One channel of an eight-channel pipette: this part carries the disposable tip below and the piston's seal above. Heights count from its lower end.

- Tip cone: 3.1 mm at the end, widening 0.07 mm per mm for 8 mm; airtight.
- Piston: 1.01 mm, reaching down to 4.9 mm.
- O-ring, 1 × 1.5 mm: seated at 22 mm, inserted from above, squeezed 10 to 20%.
- Seal retainer: hooks under an edge at 24.4 mm; 5.4 mm between barbs, 6.3 mm between legs.
- Frame, closed from both sides: 4.1 mm hole below 11.5 mm, where the part rests; 5.6 mm hole from 21 to 23 mm; walls 10 mm apart. Stops 8 mm apart, at 14 mm, must end a 1 mm rise.
- Spring: 6.2 mm inside, 7.4 mm outside, from 13 to 21 mm.
- Neighbours at 9 mm pitch.
- 10 N upward.
- If it is moulded, the maker's pins may be 12 diameters long at most.
- Steam, 121 °C.
- 80,000 a year.

Two sealing faces decide this part: the cone outside and the O-ring's bore inside.

The mould parts under the flange, so no seam crosses the cone where the tip seals. Above that, two slides must open sideways: the retainer's bead stands out 0.4 mm a side from the 5.3 mm barrel and would lock in a mould that only opens lengthwise. Their seams touch neither sealing face. The air passage is 22 mm long and 1.26 mm at its narrowest, which would make a single pin over 17 diameters long. Two pins meet at the flange instead, the longer about 9 diameters. The passage still clears the piston by 0.12 mm a side and adds little air.

The O-ring's bore is 3.65 mm, which squeezes the cord by 1.5 − (3.65 − 1.01) / 2 = 0.18 mm, or 12%. The bore's mouth opens to 4.15 mm, wider than the loose 4 mm ring.

The flange, 7.6 × 9.6 × 1.5 mm, rests on the frame, carries the spring and meets the stops after 1 mm. At 10 N it bends at 5 × 1.75 / (7.6 × 1.5² / 6) = 3 MPa. A 6.1 mm bead at the top holds the retainer.

PVDF withstands steam and moulds well on fine pins.

The part in FreeCAD (millimetres):

```python
"""Cylinder."""

from math import radians, tan

import FreeCAD as App
import Part
from FreeCAD import Vector

DRAFT = 0.6
CONE_D = 3.1
CONE_TAPER = 0.07
CONE_L = 8
CONE_Z = 27
FRAME_Z = 36.5
ROOM_Y = 5
RAIL = 2
CONE_NOSE, CONE_FLANGE, BARREL_D, BEAD_D, BEAD_Z, CYLINDER_TOP = (2.3, 0.6), 1.5, 5.3, 6.1, 51.4, 52.5
SEAL_Z = 49
SEAL_BORE = 3.65


def lean(length, taper=DRAFT):
    """What a drafted wall moves in over this length."""
    return abs(length) * tan(radians(taper))


def boss(d, z0, z1, taper=DRAFT):
    """A round boss or hole: d across at z0, narrowing toward z1."""
    length = abs(z1 - z0)
    direction = Vector(0, 0, 1 if z1 > z0 else -1)
    if not taper:
        return Part.makeCylinder(d / 2, length, Vector(0, 0, z0), direction)
    return Part.makeCone(d / 2, d / 2 - lean(length, taper), length, Vector(0, 0, z0), direction)


def rounded(w, h, r, z):
    """A rectangular wire at height z, w by h, with corners of radius r."""
    x, y = w / 2 - r, h / 2 - r
    arcs = [
        Part.makeCircle(r, Vector(cx, cy, z), Vector(0, 0, 1), 90 * i, 90 * i + 90)
        for i, (cx, cy) in enumerate([(x, y), (-x, y), (-x, -y), (x, -y)])
    ]
    edges = []
    for arc, following in zip(arcs, arcs[1:] + arcs[:1]):
        edges += [arc, Part.makeLine(arc.Vertexes[-1].Point, following.Vertexes[0].Point)]
    return Part.Wire(edges)


def pad(w, h, z0, z1, r):
    """A rectangular pad: w by h at z0, narrowing toward z1."""
    inset = lean(z1 - z0)
    return Part.makeLoft([rounded(w, h, r, z0), rounded(w - 2 * inset, h - 2 * inset, r - inset, z1)], True, True)


def turned(*points):
    """The outline (radius, height) revolved about z."""
    outline = Part.makePolygon([Vector(x, 0, z) for x, z in points + points[:1]])
    return Part.Face(outline).revolve(Vector(0, 0, 0), Vector(0, 0, 1), 360)


flange, seal, bead, top = (z - CONE_Z for z in (FRAME_Z + RAIL, SEAL_Z, BEAD_Z, CYLINDER_TOP))
nose, lead_in = CONE_NOSE

part = turned((0, 0), (nose / 2, 0), *[((CONE_D + CONE_TAPER * z) / 2, z) for z in (lead_in, CONE_L)], (1.9, flange), (0, flange))
part = part.fuse(pad(7.6, 2 * ROOM_Y - 0.4, flange, flange + CONE_FLANGE, r=1))
part = part.fuse(boss(BARREL_D, flange + CONE_FLANGE, bead, taper=0))
part = part.fuse(boss(BEAD_D, bead, top, taper=5)).removeSplitter()
part = part.cut(boss(1.5, 0, flange))
part = part.cut(boss(1.5 - 2 * lean(flange) + 2 * lean(seal - flange), seal, flange))
part = part.cut(boss(SEAL_BORE, seal, top, taper=0))
part = part.cut(boss(SEAL_BORE + 0.5, top, top - 1, taper=20))  # lead-in for the seal

result = part.removeSplitter()
Part.show(result)
```
